Open-topped case for a rack battery pack: 432 wide, 636 deep, 130 high outside. 4,000 a year, indoors.

Datum: underside, middle of front edge; x across, y back, z up (mm).

Four 18 kg modules slide on the floor. Rails support its side edges; inner walls hold it at the first screw rows below.

Flush heads of M3 screws and 3.2 rivets, Ø5.5:
- Floor: x −104.2, 0.8, 105.8 at y 24, 125, 255, 385, 530; x 0, ±105 at y 6.2; x ±52.5, ±157.5 at y 608.8, 627.
- Both sides: z 111 at y 37, 195, 265, 460; z 47.3, 82.7 at y 9; z 40, 80 at y 608.8; z 65 at y 627.

M4 screws enter both sides from outside: z 43, 87 at y 26, 48; z 25, 55 at y 416; z 14 at y 265.

Front-cover barbs, 15 high: y 17–23, z 25, 105.

Floor tabs, 10 × 1, five at 130 pitch: x −100.85, 4.15, 109.15 from y 40.7; x ±205.85 from y 30.7.

The case is one blank of 1.5 mm DC01 steel, folded twice into a channel. At 4,000 a year a turret punch makes its many holes without a large die. Powder coat protects it.

The floor need not span the full width. Free between the sides it would sag about 19 mm under 710 N; the three screw rows cut the span to about 110 mm.

Countersinks for the 5.5 mm heads are 1.05 mm deep and leave 0.45 mm of straight hole, so nothing stands proud. An M4 thread would get only two turns in this sheet, so the side holes are 5.4 mm for self-clinching nuts.

The barb windows are 8 × 18 mm, about 3 mm higher than the barbs. Tab slots of 10.5 × 1.5 mm give 0.5 mm of play both ways. Every opening lies clear of the bends, which have a 1.5 mm inner radius.

The part in FreeCAD (millimetres):

```python
"""Chassis. The origin lies on the underside, midway between the front and rear edges; x across, y back, z up."""

import FreeCAD as App
import Part
from FreeCAD import Vector

WIDTH, HEIGHT, DEPTH = 432, 130, 683
BEZEL_D = 47
LENGTH = DEPTH - BEZEL_D
MID = HEIGHT / 2
SKIN, PANEL = 1.5, 1.2  # chassis and cover; inner panels, rear panel and doors
RIM_HOLE = 9
FRAME_RIM = 20
SIDE_YS, SIDE_Z = (195, 265, 460), 111
FOOT_HOLE = (265, 14)  # an M4 nut on each side, for a tower foot
SINK_D, SINK_HOLE = 5.5, 3.4  # one countersink for flush screws and rivets
CLINCH = (5.4, 7.9, 2)
EAR_YS = (26, 48)
EAR_PITCH = 44
CLEAT_Y = 416
CLEAT_Z = 40
CLEAT_PITCH = 30
LATCH_PITCH = 80
LATCH_W = 17
BARB_AT = 17
LATCH_PLAY = 0.2
PILOT_W = 15
BLOCK_L = 70
BLOCKS = 8
TRAY_W = 93
END_RIM = 12
TRAY_TAIL = 16  # the tray runs on behind the fuse holder, so that it meets the stop wall first
FOAM_GAP = 5.5
PACK_L = BLOCKS * BLOCK_L + 2 * FOAM_GAP  # between the end plates
TRAY_L = END_RIM + PACK_L + TRAY_TAIL
BAY_PITCH = 105
BAY_PLAY = 1
END_PLAY = 0.8
BAY_XS = [(i - 1.5) * BAY_PITCH for i in range(4)]
BAY_W = TRAY_W + 2 * BAY_PLAY
MULLION, MULLION_XS = BAY_PITCH - BAY_W, (-BAY_PITCH, 0, BAY_PITCH)
STOP_Y = END_PLAY + TRAY_L
POST_BACK = PANEL + MULLION
ROOF_END = 28
DIVIDER_X = 0.2 - MULLION / 2
DIVIDER_HOLE = 5.6
DIVIDER_YS = (24, 125, 255, 385, 530)
TAB_W = 10
GUIDE_L, GUIDE_X, GUIDE_TABS, GUIDE_PITCH, GUIDE_SLOT = 578, BAY_W / 2 + 0.85, 5, 130, (TAB_W + 0.5, 1.5)
SIDES = (-1, 1)

# Places on the floor are (x, y) and places on the sides are (y, z), with y from the front edge
FRONT = -LENGTH / 2
GUIDES = [(x, front + 0.5 + GUIDE_L / 2)  # the walls of the bays that are not dividers
          for x, front in [*[(x - GUIDE_X, POST_BACK) for x in BAY_XS[1:]], *[(s * (BAY_XS[-1] + GUIDE_X), PANEL) for s in SIDES]]]
SIDE_SCREWS = [(y, SIDE_Z) for y in (ROOF_END + RIM_HOLE, *SIDE_YS)]  # the first pair, behind the ears
REAR_FLOOR_SCREWS, REAR_SIDE_SCREWS = [(x, LENGTH - RIM_HOLE) for x in BAY_XS], [(LENGTH - RIM_HOLE, MID)]
FLOOR_SCREWS = [(x + DIVIDER_X + DIVIDER_HOLE, y) for x in MULLION_XS for y in DIVIDER_YS]
POST_FOOT_SCREWS = [(x, PANEL + MULLION / 2) for x in MULLION_XS]
FRAME_RIM_Z = (PILOT_W + FRAME_RIM) / 2 + LATCH_PLAY  # the frame's side flanges lie above and below the bezel's blades
FRAME_RIVETS = [(RIM_HOLE, MID + k * FRAME_RIM_Z) for k in SIDES]
WALL_FLOOR_RIVETS = [(x, STOP_Y + RIM_HOLE) for x in BAY_XS]
WALL_SIDE_RIVETS = [(STOP_Y + RIM_HOLE, z) for z in (40, 80)]
EAR_SCREWS = [(y, MID + k * EAR_PITCH / 2) for y in EAR_YS for k in SIDES]
CLEAT_SCREWS = [(CLEAT_Y, CLEAT_Z + k * CLEAT_PITCH / 2) for k in SIDES]
SIDE_NUTS = EAR_SCREWS + CLEAT_SCREWS + [FOOT_HOLE]


def rounded_block(width, bottom, radius):
    block = Part.makeBox(width, LENGTH, HEIGHT, Vector(-width / 2, FRONT, bottom))
    edges = [e for e in block.Edges
             if e.CenterOfMass.z < bottom + 1 and abs(e.CenterOfMass.x) > 1]
    return block.makeFillet(radius, edges)


def countersink(place, direction):
    cone = Part.makeCone(SINK_D / 2, 0, SINK_D / 2, place, direction)
    return cone.fuse(Part.makeCylinder(SINK_HOLE / 2, 2 * SKIN, place, direction))


# Folded channel
inside = rounded_block(WIDTH - 2 * SKIN, SKIN, SKIN)
part = rounded_block(WIDTH, 0, 2 * SKIN).cut(inside)

# Slots for the guide plates' tabs, in the floor
tabs = [(x, y + (i - (GUIDE_TABS - 1) / 2) * GUIDE_PITCH) for x, y in GUIDES for i in range(GUIDE_TABS)]
part = part.cut([
    Part.makeBox(GUIDE_SLOT[1], GUIDE_SLOT[0], 4 * SKIN,
                 Vector(x - GUIDE_SLOT[1] / 2, FRONT + y - GUIDE_SLOT[0] / 2, -2 * SKIN))
    for x, y in tabs
])

# Countersinks, from below and from each side
floor_sinks = POST_FOOT_SCREWS + FLOOR_SCREWS + REAR_FLOOR_SCREWS + WALL_FLOOR_RIVETS
part = part.cut([countersink(Vector(x, FRONT + y, 0), Vector(0, 0, 1)) for x, y in floor_sinks])
side_sinks = SIDE_SCREWS + REAR_SIDE_SCREWS + FRAME_RIVETS + WALL_SIDE_RIVETS
for s in SIDES:
    part = part.cut([
        countersink(Vector(s * WIDTH / 2, FRONT + y, z), Vector(-s, 0, 0))
        for y, z in side_sinks
    ])

# Nut holes and windows, through both sides
part = part.cut([
    Part.makeCylinder(CLINCH[0] / 2, 2 * WIDTH, Vector(-WIDTH, FRONT + y, z), Vector(1, 0, 0))
    for y, z in SIDE_NUTS
])
seats = [(BARB_AT + 4, MID + k * LATCH_PITCH / 2) for k in SIDES]
part = part.cut([
    Part.makeBox(2 * WIDTH, 8, LATCH_W + 1,  # for the bezel's barbs
                 Vector(-WIDTH, FRONT + y - 4, z - (LATCH_W + 1) / 2))
    for y, z in seats
])

result = part
Part.show(result)
```
